Between a robot's shoulders and the ball under its head we need a visible collar. It hides the torso's neck opening and carries the ball.

Measure from the neck's axis and the shoulders' top. A fixed aluminium neck housing, 60 mm across, rises through a 61 mm opening to 29 mm. It has an M3 thread in front and one behind, both 18 mm up. The shoulders fall 3 degrees to front and rear from the axis, and roll off about 46 mm ahead of it.

The ball comes as two halves of 65 mm radius, centred 75 mm up. Their flat feet lie 48 mm below that centre. Each half has two screw holes, 12 mm each side of the middle and 35 mm to the front or rear of the axis.

The collar sees hands and damp cloths, but no load from the head. It must lift off for service once the head and its carrier are off. Yearly need: 150.

The housing is the only accurate thing in reach, so the collar centres on it and only hovers over the shoulders.

It is a cone, 97 mm across at the foot and 87 mm at the top, 27 mm up. The top matches the ball, which is about 88 mm across where it is cut, and the foot ends close to where the shoulders roll off. The lower edge is cut to the 3 degree slopes with a 0.3 mm gap.

The skirt is 2 mm thick. Above 13 mm it fills in to a web with a 60.3 mm bore, which slips over the housing. The web gives depth for four 2.3 mm pilot holes, 9 mm deep, for the ball's thread-forming screws. Two sunk M3 screws, front and rear, fix the collar to the housing.

Cone, web and cross holes suit sintered PA12 without a tool. It is smoothed and painted, since people see it close up.

CAD program (FreeCAD, mm):

```python
"""Neck collar."""

import math
import FreeCAD as App
import Part
from FreeCAD import Vector


def sin(degrees):
    return math.sin(math.radians(degrees))


def paired(*points):
    """Each place on the left, and its twin on the right."""
    return [(side * x, y) for x, y in points for side in SIDES]


SIDES = (1, -1)
CLEAR = {3: 3.4, 4: 4.5, 5: 5.5, 6: 6.6, 8: 9}  # ISO 273 clearance holes
PILOT = 2.3  # for 2.9 thread-forming screws
SHOULDER_Z = 1280
SHOULDER_X, SEAM, DRAFT = 140, 0.3, 3
BALL_SCREWS = paired((12, -35))
COLLAR_D, COLLAR_TOP_D, COLLAR_H, COLLAR_SCREW_Z = 97, 87, 27, 1298
NECK_D = 60


def flats(half, top, seam, depth):
    """Both sides and the top, drafted both ways from a seam."""
    def frame(y):
        less = depth + abs(y) * sin(DRAFT)
        points = [Vector(side * (half - less), seam + y, z) for side, z in ((1, 0), (1, top - less), (-1, top - less), (-1, 0))]
        return Part.makePolygon(points + points[:1])
    return Part.makeLoft([frame(y) for y in (-200, 0, 200)], True, True)


def shoulder_faces(depth=0):
    return flats(SHOULDER_X, SHOULDER_Z, 0, depth)


level = COLLAR_SCREW_Z - SHOULDER_Z
outside = Part.makeCone(COLLAR_D / 2, COLLAR_TOP_D / 2, COLLAR_H + 3, Vector(0, 0, -3))
inside = Part.makeCone((COLLAR_D - 4) / 2, (COLLAR_TOP_D - 4) / 2, COLLAR_H + 3, Vector(0, 0, -3))
collar = outside.cut(inside)
collar = collar.cut(shoulder_faces(-SEAM).translated(Vector(0, 0, -SHOULDER_Z)))

# web that centres it on the neck housing
web = Part.makeCone((COLLAR_TOP_D + 2) / 2, (COLLAR_TOP_D - 2 - 2) / 2 + 1, COLLAR_H - level + 5, Vector(0, 0, level - 5))
collar = collar.fuse(web).removeSplitter()

holes = [Part.makeCylinder(PILOT / 2, 9, Vector(x, side * y, COLLAR_H - 9)) for x, y in BALL_SCREWS for side in SIDES]
holes.append(Part.makeCylinder((NECK_D + 0.3) / 2, 60, Vector(0, 0, -30)))
for side in SIDES:
    outward = Vector(0, side, 0)
    holes.append(Part.makeCylinder(CLEAR[3] / 2, 60, Vector(0, 0, level), outward))
    holes.append(Part.makeCylinder(6.5 / 2, 30, Vector(0, side * (NECK_D / 2 + 6), level), outward))
for hole in holes:
    collar = collar.cut(hole)

result = collar.removeSplitter()
Part.show(result)
```
